At the end of a robot's fibre boom, a 10 mm bundle of fibre and hoses slides out and hangs down to a moving laser head. We need the near half of the mouthpiece that guides it; a mirrored half closes from the other side once the bundle is laid in. The boom is a 20 mm square tube with 2 mm walls. Over its last 43 mm the floor is cut away, and the side walls end 3 mm below the tube's axis. Behind that, a 13 mm wide slot runs 51 mm further back along the floor, and the bundle comes down through it. A 12 mm steel band, centred 15 mm from the boom's end, passes through slots in those walls and pulls both halves up against them. The bundle mustn't be bent tighter than 30 mm or meet a sharp edge. 120 a year.

Two jobs shape this half: seating under the boom, and easing the bundle downward. The 42 mm shank is half of a 20 mm round. Its shoulders bear on the ends of the boom's walls, while its crown, 15.4 mm wide over both halves, rises between them with 0.3 mm of play a side. The band then only has to pull it upward.

The bore is 13 mm, so the bundle slides, and it widens at the back where the bundle enters. Beyond the boom the mouth curves down 27° on a 140 mm radius. It opens to a 20 mm bore and 36 mm outside. Left sharp, the bore's edges at the rim, at the back and along the split would chafe the bundle, which would lie on them. At both ends they are rounded 0.8 mm. The wall is only 3 mm at the foot of the rim, and 1 mm would leave under 0.1 mm of flat there beside the 2 mm round outside. Along the split, in floor and roof, the two halves form a shallow V, some 2.4 mm wide and 0.4 mm deep at the gap. The 10 mm bundle rides on its blunt shoulders, which turn by about 20° at most, and the gap's edges stand 0.3 mm clear of it.

The split face is cut back 0.2 mm, so that the halves can't hold each other apart under the band. A bent, flaring bore suits sintered PA12: it needs no mould and leaves a smooth-wearing plastic against the sleeve.

The model, in build123d:

```python
"""Boom tip."""

from build123d import *

BOOM = 20
BOOM_WALL = 2
TIP_GAP = 0.4
SLIDE_BORE = 13
TIP_SHANK, TIP_SEAT, TIP_DROP, TIP_MOUTH = 42, 3, 8, 36  # the tip's seat and its axis lie so far under the boom's
TIP_BEND_R, TIP_BEND = 140, 27
MOUTH_BORES = ((SLIDE_BORE, 0), (SLIDE_BORE, 0), (SLIDE_BORE + 2, -1), (SLIDE_BORE + 7, -1))  # diameter and rise at four stations of the bend
BORE_ROUND = 0.8  # at both ends


def near(y, x=0, z=0):
    return Plane((x, y, z), (1, 0, 0), (0, -1, 0))


def front(x, y=0, z=0):
    return Plane((x, y, z), (0, 1, 0), (1, 0, 0))


def rear(x, y=0, z=0):
    return Plane((x, y, z), (0, 1, 0), (-1, 0, 0))


def spun(profile, plane=Plane.XY):
    """A profile of (radius, height) turned about the plane's normal."""
    return plane * Solid.revolve(Face(Wire.make_polygon([(r, 0, z) for r, z in profile])), 360, Axis.Z)


def tip_station(angle):
    """A place on the bend of the boom's tip, x along it."""
    return Pos(0, 0, -TIP_BEND_R) * Rot(0, angle, 0) * Pos(0, 0, TIP_BEND_R)


split_plane = near(-TIP_GAP / 2)

seat = TIP_DROP - TIP_SEAT
with BuildPart() as tip:
    with BuildSketch(front(0)):
        Circle(BOOM / 2)
        Rectangle(BOOM, seat, align=(Align.CENTER, Align.MIN))
        with Locations([(side * BOOM / 2, seat) for side in (-1, 1)]):
            Rectangle(2 * BOOM_WALL + 0.6, BOOM, align=(Align.CENTER, Align.MIN), mode=Mode.SUBTRACT)
    extrude(amount=-TIP_SHANK)
    add(spun([(0, 0), (SLIDE_BORE / 2, 0), (SLIDE_BORE / 2, TIP_SHANK - 8), (SLIDE_BORE / 2 + 1.2, TIP_SHANK), (0, TIP_SHANK)], rear(0)), mode=Mode.SUBTRACT)
    for sizes, mode in ((((BOOM, 0), (BOOM + 3, 1), (BOOM + 9, 2), (TIP_MOUTH, 4)), Mode.ADD), (MOUTH_BORES, Mode.SUBTRACT)):
        for k, (d, rise) in enumerate(sizes):
            with BuildSketch(Plane(tip_station(TIP_BEND * k / 3) * front(0, 0, rise).location)):
                Circle(d / 2)
        loft(mode=mode)
    fillet(tip.faces().sort_by(Axis.X)[-1].outer_wire().edges(), 2)
    ends = tip.faces().filter_by(GeomType.PLANE).sort_by(Axis.X)
    fillet([edge for end in (ends[0], ends[-1]) for edge in end.inner_wires()[0].edges()], BORE_ROUND)
    # A shallow V along the split, in the bore's floor and roof, holds the bundle off the gap's edges
    shank = [(front(x), r) for x, r in ((-TIP_SHANK, SLIDE_BORE / 2 + 1.2), (8 - TIP_SHANK, SLIDE_BORE / 2), (0, SLIDE_BORE / 2))]
    mouth = [(Plane(tip_station(TIP_BEND * k / 3) * front(0, 0, rise).location), d / 2) for k, (d, rise) in enumerate(MOUTH_BORES)]
    for stations, ruled in ((shank, True), (mouth, False)):
        for plane, r in stations:
            with BuildSketch(plane):
                Polygon((0, -r - 0.5), (3, 1 - r), (3, r - 1), (0, r + 0.5), (-3, r - 1), (-3, 1 - r), align=None)
        loft(ruled=ruled, mode=Mode.SUBTRACT)
    split(bisect_by=split_plane)

result = tip.part
```
